Above a tank lid, this part encloses three sides of an oil skimmer's belt drive and slides down over a 148 x 5 mm upright plate, whose motor-side face is 56 mm from the drive pulley's middle and whose foot bends outwards below 10 mm. Measured from the lid and that middle, the side opposite the plate takes a flush 280 x 116 mm door, 79 mm out and centred 160 mm up, on two hinges 180 mm apart with 3 mm rivets 24 mm apart, 66.5 mm towards the chute; one side wall, its inner face 75.25 mm out, takes a 100 mm wide chute crossing it from 166.3 to 189.1 mm up, adjustable +3.5/-3 mm, two M5 screws 50 mm apart at 212 mm, and a sign on 2 mm rivets at 233.5 and 276.5 mm. A separate top with a 12 mm lip closes it at 320 mm; 300 a year are needed, splashed by oil and coolant and lifted with 118 N.

The plate carries the drive, so the cover only has to enclose it and bear the lift. I bend three walls and two 12 mm lips from one 1.5 mm DC01 sheet, laser cut first and powder coated after welding. It weighs about 0.105 m² x 1.5 mm x 7.85 = 1.2 kg.

The lips hook behind the plate with 0.5 mm of play, so the cover cannot be pulled away from it. They stop 10 mm above the lid to clear the foot's bend, and end in a mitre at the top, where the top's own lip fits between them.

The chute takes 22.8 mm of height and moves 6.5 mm, together 29.3 mm, so the outlet is 30 mm high. It is 102 mm wide, 1 mm more than the chute on each side. The 35 mm of wall left beside it would carry the whole lift at 118 / (35 x 1.5) = 2.2 MPa.

The door opening is 282 x 118 mm, which leaves a 1 mm gap all round.

CAD program (OpenSCAD, mm):

```openscad
// Cover. x = 0 is the tank lid and -x points up; y = z = 0 is the drive pulley's middle, with the door at +y and the chute at +z.

$fn = 96;

CLEAR_M5 = 5.5;  // ISO 273
RIVET_PLAY = 0.2;
HEAD_H = 320;
HEAD_W = 153.5;
HEAD_D = 137;
SHEET = 1.5;
LIP = 12;
CORNER_R = 2 * SHEET;
AXIS_Z = HEAD_W / 2;
FRONT_Y = -58;
BACK_Y = FRONT_Y + HEAD_D;
SIGN_X = -255;
SIGN_PITCH = 43;
SIGN_RIVET = 2;
DOOR_L = 280;
DOOR_W = 116;
DOOR_GAP = 1;
DOOR_X = -HEAD_H / 2;
HINGE_PITCH = 180;
HINGE_RIVET = 3;
RIVET_PITCH = 24;
RIVET_Z = 8;
HINGE_Z = (DOOR_W + DOOR_GAP) / 2;
PLATE_T = 5;
OUTLET_X = -178;
OUTLET_L = 30;
OUTLET_W = 102;
BRACKET_X = -212;
BRACKET_PITCH = 50;
eps = 0.01;

module rounded_rectangle(l, w, r) {
    offset(r = r) square([l - 2 * r, w - 2 * r], center = true);
}

// Section of the bent sheet, open at the front between the two side lips.
module folded() {
    difference() {
        translate([(FRONT_Y + BACK_Y) / 2, 0])
            difference() {
                rounded_rectangle(HEAD_D, HEAD_W, CORNER_R);
                rounded_rectangle(HEAD_D - 2 * SHEET, HEAD_W - 2 * SHEET, CORNER_R - SHEET);
            }
        translate([FRONT_Y - eps, LIP - AXIS_Z])
            square([CORNER_R + eps, HEAD_W - 2 * LIP]);
    }
}

// Outline of the top lip, between the two side lips.
module mitre() {
    z = AXIS_Z - CORNER_R;
    polygon([
        [-HEAD_H - eps, -z],
        [CORNER_R - HEAD_H, -z],
        [LIP - HEAD_H, LIP - AXIS_Z],
        [LIP - HEAD_H, AXIS_Z - LIP],
        [CORNER_R - HEAD_H, z],
        [-HEAD_H - eps, z]
    ]);
}

module cover() {
    difference() {
        translate([-HEAD_H, 0, 0])
            rotate([90, 0, 90])
                linear_extrude(HEAD_H) folded();

        // the lips end in a mitre, and short of the foot's bend
        translate([0, FRONT_Y + CORNER_R, 0])
            rotate([90, 0, 0])
                linear_extrude(CORNER_R + eps) {
                    mitre();
                    square([4 * PLATE_T, HEAD_W + 2 * eps], center = true);
                }

        // chute side
        translate([0, 0, AXIS_Z - SHEET - eps])
            linear_extrude(SHEET + 2 * eps) {
                translate([OUTLET_X, 0])
                    square([OUTLET_L, OUTLET_W], center = true);
                for (s = [-1, 1]) {
                    translate([BRACKET_X, s * BRACKET_PITCH / 2])
                        circle(d = CLEAR_M5);
                    translate([SIGN_X + s * SIGN_PITCH / 2, 0])
                        circle(d = SIGN_RIVET + RIVET_PLAY);
                }
            }

        // door side
        translate([DOOR_X, BACK_Y + eps, 0])
            rotate([90, 0, 0])
                linear_extrude(SHEET + 2 * eps) {
                    rounded_rectangle(DOOR_L + 2 * DOOR_GAP, DOOR_W + 2 * DOOR_GAP, SHEET + DOOR_GAP);
                    for (h = [-1, 1], r = [-1, 1])
                        translate([h * HINGE_PITCH / 2 + r * RIVET_PITCH / 2, HINGE_Z + RIVET_Z])
                            circle(d = HINGE_RIVET + RIVET_PLAY);
                }
    }
}

cover();
```
